A hydraulic cylinder pushes a carriage sideways along its guide bars. Its fixed end needs a pair of lugs on an upright steel plate; this note covers one lug.

Datum is the pin's axis. The plate's face is 35 mm from it, square to the cylinder. The pin is 35 mm in diameter. The cylinder's eye is 76 mm wide and 56 mm across, and is centred between the lugs. The pin suits a pair that measures 100 mm over its outer faces.

At 200 bar the cylinder pushes toward the plate with 39 kN and pulls away with 25 kN, shared by the two lugs. The plate is part of a welded frame that pulls a little out of true. Yearly need: 40 lugs.

Each lug takes 19.6 kN pushing and 12.6 kN pulling, straight into the plate behind it. The force has no sideways arm, so a plain flat lug is enough.

It is laser-cut from 10 mm S355. With the outer faces 100 mm apart, that leaves 2 mm on each side of the 76 mm eye. The lead-ins leave 9 mm of full bore, on which the pin bears with 19.6 kN / (35 × 9) = 62 MPa. The nose has a 30 mm radius, which leaves about 25 mm of steel across the bore, or 50 MPa when the cylinder pulls.

The outline widens from the nose to an 80 mm foot, which gives the weld more length. The bore is cut undersize and finished to 35 mm in line with its twin after welding, since the frame moves. A 0.5 mm lead-in at each face helps the pin in.

The model, in build123d:

```python
"""Shift lug."""

import math
from build123d import *

UP = (0, 0, 1)
LEAD_IN = 0.5
MEDIUM = 10
KNEE_X = 325
SHIFT_PIN_X = -290
SHIFT_LUG_R = 30
PIN_D = 35


def polar(centre, radius, angle):
    return centre[0] + radius * math.cos(math.radians(angle)), centre[1] + radius * math.sin(math.radians(angle))


def less(point, origin):
    return point[0] - origin[0], point[1] - origin[1], *point[2:]


def belt(*corners, origin=(0, 0)):
    """An outline drawn anticlockwise round corners (x, y) and lobes (x, y, radius); a negative radius is hollow."""
    lobes = [(*less(corner, origin), 0)[:3] for corner in corners]
    normals = []
    for a, b in zip(lobes, lobes[1:] + lobes[:1]):
        heading = math.atan2(b[1] - a[1], b[0] - a[0])
        normals.append(math.degrees(heading - math.acos((a[2] - b[2]) / math.dist(a[:2], b[:2]))))
    with BuildSketch() as outline:
        with BuildLine():
            for k, (a, b) in enumerate(zip(lobes, lobes[1:] + lobes[:1])):
                if a[2]:
                    way = math.copysign(1, a[2])
                    turn = way * ((normals[k] - normals[k - 1]) * way % 360)
                    ThreePointArc(*[polar(a, a[2], normals[k - 1] + turn * part) for part in (0, 0.5, 1)])
                Line(polar(a, a[2], normals[k]), polar(b, b[2], normals[k]))
        make_face()
    return outline.sketch


def half_section(*points):
    """Points (radius, z) of a round piece."""
    with BuildSketch(Plane.XZ) as outline:
        with BuildLine():
            Polyline(*points, close=True)
        make_face()
    return outline.sketch


def bores(d, thickness, *points):
    """Pin bores through a plate, with a lead-in at each face."""
    r = d / 2
    for point in points:
        cutter = half_section((0, 0), (r + LEAD_IN, 0), (r, LEAD_IN), (r, thickness - LEAD_IN), (r + LEAD_IN, thickness), (0, thickness))
        revolve(Pos(*point) * cutter, Axis((*point, 0), UP), mode=Mode.SUBTRACT)


with BuildPart() as lug:
    root = -KNEE_X - SHIFT_PIN_X
    extrude(belt((0, 0, SHIFT_LUG_R), (root, SHIFT_LUG_R + MEDIUM), (root, -SHIFT_LUG_R - MEDIUM)), MEDIUM)
    bores(PIN_D, MEDIUM, (0, 0))

result = lug.part
```
